We need the ring that holds the clear cover on the front of a round dial gauge. A fitter with a screwdriver must be able to take it off.

Measure from the front face of the cover's flange. The flange is 100 mm across and 2 mm thick, with a 1.3 mm radius on its front edge. The cover's dome rises through the ring and is 88.4 mm across at the flange. Behind the flange lies a sponge ring, 3 mm thick when free. The case is 100 mm across, and its rim must end up 4 mm behind the datum, which squeezes the sponge to 2 mm. Three 2.3 mm pilot holes in the case wall, at 90, 210 and 330°, lie 11.5 mm behind the datum.

At the bottom a rubber lip stands 0.9 mm proud of the case from 16.7 mm back. A mild steel eye for a sealing wire must be fixed to its side without a hole. Gauges stand 115 mm apart, indoors but unheated. Keep it under 40 g. We build 20,000 a year.

The ring has to press evenly on a flange, slide over the case and come off with three screws. A shallow cup drawn from 0.5 mm mild steel does all of this in one piece, and the wire eye welds to it readily. It is painted black after welding.

The sheet area is about 6,900 mm², so the ring weighs 6,900 × 0.5 × 0.00785 = 27 g.

The window is 89 mm. That clears the dome by 0.3 mm all round and leaves 5.5 mm of steel over the flange. The inside corner has the flange's own 1.3 mm radius, which is also more than two thicknesses and so easy to draw.

Inside, the wall measures 100.4 mm, 0.2 mm clear of the case on each side. It reaches 16.5 mm back and stops just short of the rubber lip. The three 3.1 mm holes take 3 mm tapping screws. They are pierced after drawing, because their distance from the front sets the squeeze on the sponge.

The part in FreeCAD (millimetres):

```python
"""Bezel. z = 0 is the ring's own front face, 0.5 mm in front of the flange's; z points to the front and y up."""

import FreeCAD as App
import Part
from FreeCAD import Vector

BEZEL_D, BEZEL_T, BEZEL_DEPTH, BEZEL_CORNER, WINDOW_D = 101.4, 0.5, 17, 1.8, 89
BEZEL_SCREWS = (90, 210, 330)
BEZEL_SCREW_Z = -12
BEZEL_HOLE = 3.1


def radial(angle, r, z):
    """A place on the housing's wall: z outward, y along the wall."""
    turn = App.Placement(Vector(0, 0, 0), App.Rotation(Vector(0, 0, 1), angle))
    return turn * App.Placement(Vector(r, 0, z), App.Rotation(Vector(0, 1, 0), 90))


def bezel_form(inset):
    r = BEZEL_D / 2 - inset
    body = Part.makeCylinder(r, BEZEL_DEPTH - inset, Vector(0, 0, -BEZEL_DEPTH))
    rim = [e for e in body.Edges if abs(e.CenterOfMass.z + inset) < 1e-4]
    return body.makeFillet(BEZEL_CORNER - inset, rim)


bezel = bezel_form(0).cut(bezel_form(BEZEL_T))
bezel = bezel.cut(Part.makeCylinder(WINDOW_D / 2, BEZEL_DEPTH + 2, Vector(0, 0, -BEZEL_DEPTH - 1)))
screw_hole = Part.makeCylinder(BEZEL_HOLE / 2, 4, Vector(0, 0, -2))
for a in BEZEL_SCREWS:
    bezel = bezel.cut(screw_hole.transformed(radial(a, BEZEL_D / 2, BEZEL_SCREW_Z).toMatrix()))

result = bezel
Part.show(result)
```
